A robot's sprung bumper has two tongues that slide over the chassis floor. At each tongue we need a piece, fitted from below, that limits its travel to 4 mm and still lets the bumper yaw by 1.4°.

Datum: the fixing boss on the chassis's underside, piloted for a 2.9 mm screw; forward and up are positive. A 4.6 mm boss hangs 2 mm down at 8.8 mm forward. The chassis floor ends at 28.4 mm, in a notch 13 mm wide. The tongue lies 2.2 to 4.5 mm up. Its slot is 4.5 mm wide and 12.2 mm long, and with the bumper at rest begins 28.75 mm forward. The bumper's spring runs over the slot, from 5.8 mm up.

Below there is 5 mm of room at the screw and 4 mm at the front. The spring pushes with up to 2.2 N; a collision may put 60 N on one piece. Grit gets in. Two per robot make 100,000 a year.

A peg in the tongue's slot gives both stops at once. It is 8.3 mm long, and the 12.2 mm slot leaves close to the 4 mm of travel. At 4 mm wide it has 0.25 mm of play on either side, which lets the bumper yaw.

The tongue rubs on this peg at every touch, so I mould the piece in acetal, which slides dry. A 60 N collision acts about 3.4 mm above the peg's root. With 8.3 mm of depth along the push, the bending stress in the peg is only about 6 MPa. The weak spot is the plate: the peg stands just beyond the floor's edge, where a 2 mm plate would take 60 N × 4.4 mm over 8 × 2²/6 mm³, or about 50 MPa. Acetal yields at about 65 MPa, but under repeated knocks it should stay below about 30 MPa. So the plate is 3 mm thick from 5 mm forward of the screw to its front end. The push then acts 4.9 mm above the plate's middle, and 60 N × 4.9 mm over 8 × 3²/6 mm³ is about 25 MPa. The thick part takes in the hole for the hanging boss, where only 3.2 mm of the width is left, but the moment has fallen to under a third: about 19 MPa. The added millimetre lies underneath and leaves 1 mm of room below the front. At the screw the plate stays 2 mm thick, because the head needs the room.

The peg rises 5.4 mm, through the tongue and 0.9 mm beyond, and its chamfered tip finds the slot from below. It stands on a plate, 8 mm wide, 42 mm long and 3 mm thick, or 2 mm at the screw, that lies flat under the chassis and runs back to one 3.2 mm screw hole. A second hole, 4.8 mm across, slips over the hanging boss and keeps the plate from turning.

CAD program (CadQuery, mm):

```python
"""Bumper keeper. Screwed under the chassis; its peg stands in the slot of a tongue, and holds the bumper in against the spring. The brief's datum lies at x = 0, y = -120, z = 20; forward is -y, and up is +z."""

import cadquery as cq

WALL, DEEP_DRAFT = 2, 0.6  # upright walls lean by the draft
CLEAR = 3.2
SMALL_BOSS = 4.6
FLOOR_Z = 20
FLOOR_TOP = 22
TONGUE_TIP = -141
PEG_Y = (-150.7, -155)
KEEPER_SCREW_Y = -120
THICK_WALL = 3  # of the plate where a knock bends it
BUMPER_SWITCH_Y, SWITCH_LUG = TONGUE_TIP + 4.7, 7.5


def slot(y1, y2, w, z):
    """A slot of width w along y, its end arcs centred on y1 and y2."""
    return cq.Workplane("XY", origin=(0, (y1 + y2) / 2, z)).slot2D(abs(y2 - y1) + w, w, 90)


def hole(d, y, depth):
    return cq.Workplane("XY", origin=(0, y, FLOOR_Z)).circle(d / 2).extrude(-depth)


plate = slot(PEG_Y[1] + 1, KEEPER_SCREW_Y, 8, FLOOR_Z).extrude(-WALL)
thickening = slot(PEG_Y[1] + 1, KEEPER_SCREW_Y - 9, 8, FLOOR_Z - WALL).extrude(WALL - THICK_WALL)  # ends 5 mm short of the screw, whose head needs the room
peg = (
    slot(*PEG_Y, 4, FLOOR_Z)
    .extrude(FLOOR_TOP + 3.4 - FLOOR_Z, taper=DEEP_DRAFT)
    .faces(">Z")
    .edges()
    .chamfer(0.8)
)

keeper = (
    plate.union(thickening)
    .union(peg)
    .cut(hole(SMALL_BOSS + 0.2, BUMPER_SWITCH_Y + SWITCH_LUG, THICK_WALL))
    .cut(hole(CLEAR, KEEPER_SCREW_Y, WALL))
)

result = keeper
```
